Each side of a toy kitten needs a part that bears its front and rear paws; one design should serve both sides, 200,000 a year. Measure outward from the toy's middle plane, along from its centre and up from the deck. The pivots are 28.5 mm to either side of the centre and 16.4 mm up. Each paw has a 13 mm journal from 33.4 in to 20.8 mm, and a stop lug, 40° wide and 3.6 mm high, between 8.7 and 14 mm radius, which must stop after 90°. Inside 20.7 mm an 18 mm drum turns with it, and needs a 33 x 7 x 1.6 mm leaf spring held at its ends beside it. The deck has four slots, 7.2 x 2 mm, at 28.4 mm out and 16 and 27 mm along. A screw tower 9.6 mm across rises at 19.4 mm out, on the centre. The head's side has an opening round each pivot, about 12 to 37 mm along and up to 25 mm high, which the part must fill. The sprung muzzle in front has a tab on each side, which reaches 27 mm out, lies 0.9 to 5.7 mm up and must be stopped 33.5 mm ahead of the centre. On one side the battery door's M2 nut lies in an open pocket, 15.2 mm out, 19 mm behind the centre and 0.7 mm below the deck's top, and must be kept in. A child pulls a paw with 90 N, 50 mm below the pivot, sideways or fore and aft.

The sideways pull makes 4.5 N m across a bearing, so length counts more than diameter. The bores run the full 12.5 mm from 33.3 to 20.8 mm, which keeps the end forces to about 4,500 / 12.5 = 360 N.

A 1.8 mm plate alone would bend, so 1.5 mm ribs, about 6 mm deep, run along it, down from each bearing to the deck and up to two posts. The posts reach the middle plane and are screwed to those of the opposite carrier, so each side props the other. Four tongues stand in the deck's slots. Pads round the bores fill the head's openings. A catch at each end lets the part stop the muzzle's tab on either side, and a finger over the nut's pocket keeps the nut in.

Round each bore, a groove of 130° takes the 40° lug and ends its travel after 90°. The springs' pockets are part of the same piece.

It is injection moulded in ABS. One core forms the bores, grooves and the posts' wells, which keeps them true to each other. One post has a screw well and the other a pilot hole, so the same part, turned half round, fits the other side.

The model, in CadQuery:

```python
"""Pivot carrier. Bears the two paws of one side. Its tongues stand in the deck, and its posts are screwed to the other carrier.

x runs outward from the toy's middle plane, y from its centre to the rear, and z up, with the deck's top at z = 33.6.
"""

import math
import cadquery as cq

DRAFT = 0.6
SHUT_OFF = 3  # lean of the edges along which the halves of a mould meet
WALL = 1.6
SMALL_LENGTH = 8
SMALL_PILOT = 1.75
SMALL_CLEAR = 2.5
SMALL_BOSS = 4.6
PIVOT_Y, PIVOT_Z, PAW_SWING = 28.5, 50, 90  # paw pivots, so far apart that front and rear paws swing clear of each other
HEAD_X = 32.9
HEAD_Y = 41
RIM_Z = 32
HEAD_EDGE = 10
MUZZLE_X = 24.4
CHIN_BACK = -31.3
STOP_T = 2.2
PAW_IN = 33.4
WELL_D = 4.8
WELL_T = 1.3
DRUM_X = 13.5
TUBE_X = 20.8
CARRIER_X = 27.5
CARRIER_T = 1.8
PAW_FLOAT = 0.1
JOURNAL_D = 13
JOURNAL_PLAY = 0.2
COLLAR_D = 16.6
LUG_RADIUS = 14
LUG_ANGLE = 40
PAD_REACH = 16.2
PAD_CORNER = 4
PAD_CORES = [(7.8, 5.6, 2), (13, -12.8, 3.6)]  # inward and up from the pivot, and size
CLICK_ANGLE, CLICK_AT, CLICK_LONG, CLICK_SPAN, CLICK_T, CLICK_WIDE = 30, 9.4, 33, 30, 1.6, 7
CARRIER_Y, CARRIER_TOP, CARRIER_CORNER, CARRIER_RIB, CARRIER_RIB_Z = 34.5, 75.5, 14, 1.5, (PIVOT_Z, 62)
TIE_Y, TIE_Z, TIE_D = 18.5, 70.5, 8.4  # two posts by which the carriers are screwed to each other
TONGUES = (16, 27)
TONGUE_WIDE = 7
TUB_Z = 25.5
TOWER_X = 19.4
TOWER_D = 9.6
CELL_Y = 19
DECK_TOP = RIM_Z + WALL
FLOOR_TOP = TUB_Z + WALL
PAD_X = PAW_IN - PAW_FLOAT
X = cq.Vector(1, 0, 0)
Z = cq.Vector(0, 0, 1)


def tan(degrees):
    return math.tan(math.radians(degrees))


def polar(radius, degrees):
    return radius * math.cos(math.radians(degrees)), radius * math.sin(math.radians(degrees))


def at_x(x):
    return cq.Plane.named("YZ", (x, 0, 0))


def drafted(plane, u0, u1, v0, v1, length):
    """Extrudes an oblong with sides that lean in."""
    middle = plane.toWorldCoords(((u0 + u1) / 2, (v0 + v1) / 2))
    way = plane.zDir * math.copysign(1, length)
    return (
        cq.Workplane(cq.Plane(middle, plane.xDir, way))
        .rect(abs(u1 - u0), abs(v1 - v0))
        .extrude(abs(length), taper=DRAFT)
    )


def peg(at, way, d, length, angle=DRAFT):
    """A round boss that is d across at its start and narrows along way."""
    if angle:
        solid = cq.Solid.makeCone(d / 2, d / 2 - length * tan(angle), length, cq.Vector(at), way)
    else:
        solid = cq.Solid.makeCylinder(d / 2, length, cq.Vector(at), way)
    return cq.Workplane(obj=solid)


def lead_in(at, way, d, size=0.3):
    """A chamfer at the mouth of a bore."""
    return peg(at, way, d + 2 * size, 2 * size, 45)


def pilot(at, way, d, depth):
    """The cored hole of a thread-forming screw."""
    mouth = d + depth * tan(DRAFT)
    return peg(at, way, mouth, depth).union(lead_in(at, way, mouth, 0.25))


def pad_sides(z):
    """How far the inner and the outer side of a paw's bearing pad lie from the middle."""
    lean = (PIVOT_Z - z) * tan(SHUT_OFF)
    return PIVOT_Y - PAD_REACH - lean, PIVOT_Y + COLLAR_D / 2 + lean


def pad_outline():
    top = PIVOT_Z + COLLAR_D / 2
    corners = [(pad_sides(z)[k], z) for k, z in ((0, DECK_TOP), (1, DECK_TOP), (1, top), (0, top))]
    return (
        cq.Sketch()
        .polygon(corners + corners[:1])
        .vertices(">(-1,1,0)")
        .fillet(PAD_CORNER)
        .reset()
        .vertices(">(1,1,0)")
        .fillet(COLLAR_D / 2)
        .reset()
    )


def pivot_plane(x, end=-1, angle=0):
    """At a pivot of the left side, with its x toward the middle and raised by angle."""
    u, v = polar(1, angle)
    return cq.Plane((x, end * PIVOT_Y, PIVOT_Z), (0, -end * u, v), (1, 0, 0))


def tower_d(z):
    return TOWER_D - 2 * (z - FLOOR_TOP) * tan(DRAFT)


back, rib = CARRIER_X + CARRIER_T, CARRIER_RIB / 2

# The pads fill the head's openings, and follow its corners
grow = PAD_X - HEAD_X + 0.02
head = (
    cq.Workplane("XY", origin=(0, 0, RIM_Z))
    .rect(2 * (HEAD_X + grow), 2 * (HEAD_Y + grow))
    .extrude(CARRIER_TOP)
    .edges("|Z")
    .fillet(HEAD_EDGE + grow)
)
pads = (
    cq.Workplane(at_x(CARRIER_X))
    .placeSketch(pad_outline())
    .extrude(PAD_X - CARRIER_X, taper=DRAFT)
    .mirror("XZ", union=True)
    .intersect(head)
)

plate = (
    cq.Workplane(at_x(CARRIER_X))
    .center(0, (DECK_TOP + CARRIER_TOP) / 2)
    .rect(2 * CARRIER_Y, CARRIER_TOP - DECK_TOP)
    .extrude(CARRIER_T)
    .edges("|X and >Z")
    .fillet(CARRIER_CORNER)
)
tongues = (
    cq.Workplane(at_x(CARRIER_X))
    .pushPoints([(end * y, RIM_Z + WALL / 2) for end in (1, -1) for y in TONGUES])
    .rect(TONGUE_WIDE, WALL)
    .extrude(CARRIER_T)
    .edges("|X and <Z")
    .chamfer(0.5)
)
carrier = plate.union(tongues).union(pads)

# Ribs along the plate, which fork round the chassis' tower, and from each bearing down to the foot and up to the post
depth = TUBE_X + 0.5 - CARRIER_X
for z in CARRIER_RIB_Z:
    carrier = carrier.union(drafted(at_x(CARRIER_X), 5 - PIVOT_Y, PIVOT_Y - 5, z - rib, z + rib, depth))
    carrier = carrier.cut(peg((TOWER_X, 0, z - 1), Z, tower_d(z - 1) + 0.4, 2, 0))
slant = math.degrees(math.atan2(TIE_Z - PIVOT_Z, PIVOT_Y - TIE_Y))
for end in (1, -1):
    carrier = carrier.union(
        drafted(at_x(CARRIER_X), end * TONGUES[1] - rib, end * TONGUES[1] + rib, DECK_TOP + 0.1, PIVOT_Z, depth)
    )
    carrier = carrier.union(
        drafted(
            pivot_plane(CARRIER_X, end, slant),
            0, math.hypot(TIE_Z - PIVOT_Z, PIVOT_Y - TIE_Y), -rib, rib, depth - 0.2,
        )
    )
    # The catch for the muzzle's tab
    carrier = carrier.union(
        drafted(
            at_x(CARRIER_X),
            end * (STOP_T - CHIN_BACK), end * (2 * STOP_T - CHIN_BACK), DECK_TOP + 0.1, PIVOT_Z - 4,
            MUZZLE_X + 0.5 - CARRIER_X,
        )
    )
# A finger keeps the door's nut in its pocket
carrier = carrier.union(
    drafted(
        at_x(CARRIER_X),
        CELL_Y + 1, CELL_Y + 1 + CARRIER_RIB, DECK_TOP + 0.1, DECK_TOP + 7,
        DRUM_X + 0.3 - CARRIER_X,
    )
)

for end in (-1, 1):
    # The long bearing, and the groove whose ends stop the paw's lug
    mouth = (PAD_X, end * PIVOT_Y, PIVOT_Z)
    carrier = carrier.union(peg((CARRIER_X, end * PIVOT_Y, PIVOT_Z), -X, COLLAR_D - 0.2, CARRIER_X - TUBE_X))
    carrier = carrier.cut(peg(mouth, -X, JOURNAL_D + JOURNAL_PLAY, PAD_X - TUBE_X))
    carrier = carrier.cut(lead_in(mouth, -X, JOURNAL_D + JOURNAL_PLAY, 0.5))
    outer = LUG_RADIUS + 0.4
    half = (PAW_SWING + LUG_ANGLE) / 2
    wedge = (
        cq.Workplane(cq.Plane(mouth, (0, -end, 0), (-1, 0, 0)))
        .polyline([(0, 0)] + [polar(3 * outer, -end * PAW_SWING / 2 + k * half) for k in (-1, 0, 1)])
        .close()
        .extrude(PAD_X - back, taper=DRAFT)
    )
    groove = (
        peg(mouth, -X, 2 * outer, PAD_X - back)
        .cut(peg(mouth, -X, COLLAR_D, PAD_X - back, -DRAFT))
        .intersect(wedge)
    )
    carrier = carrier.cut(groove)
    for inward, up, d in PAD_CORES:
        carrier = carrier.cut(
            peg((CARRIER_X, end * (PIVOT_Y - inward), PIVOT_Z + up), X, d, PAD_X - CARRIER_X - 2)
        )
    # A pocket for each end of the click spring, with room for the end to tilt
    slot_depth = CLICK_WIDE + 0.1
    spread = slot_depth * tan(DRAFT)
    for tip in (-1, 1):
        pocket = drafted(
            pivot_plane(CARRIER_X, end, CLICK_ANGLE),
            CLICK_AT - 1.6, CLICK_AT + CLICK_T + 1.6,
            tip * CLICK_SPAN / 2, tip * (CLICK_LONG / 2 + 1.6),
            DRUM_X - CARRIER_X,
        )
        slot = drafted(
            pivot_plane(DRUM_X, end, CLICK_ANGLE),
            CLICK_AT - 0.35 - spread, CLICK_AT + CLICK_T + spread,
            tip * (CLICK_SPAN / 2 - 0.5 - spread), tip * (CLICK_LONG / 2 + 0.08 + spread),
            slot_depth,
        )
        carrier = carrier.union(pocket).cut(slot)

# The posts meet those of the other carrier in the middle: a sunk screw in front, a boss behind
carrier = (
    carrier
    .union(peg((CARRIER_X, -TIE_Y, TIE_Z), -X, TIE_D, CARRIER_X))
    .cut(peg((WELL_T, -TIE_Y, TIE_Z), X, WELL_D, back - WELL_T, -DRAFT))
    .cut(peg((0, -TIE_Y, TIE_Z), X, SMALL_CLEAR, WELL_T, 0))
    .union(peg((CARRIER_X, TIE_Y, TIE_Z), -X, TIE_D, CARRIER_X - SMALL_LENGTH + 0.5))
    .union(peg((0, TIE_Y, TIE_Z), X, SMALL_BOSS + 0.6, SMALL_LENGTH, -DRAFT))
    .cut(peg((SMALL_LENGTH + 1.3, TIE_Y, TIE_Z), X, WELL_D, back - SMALL_LENGTH - 1.3, -DRAFT))
    .cut(pilot((0, TIE_Y, TIE_Z), X, SMALL_PILOT, SMALL_LENGTH - WELL_T + 0.6))
)

result = carrier
```
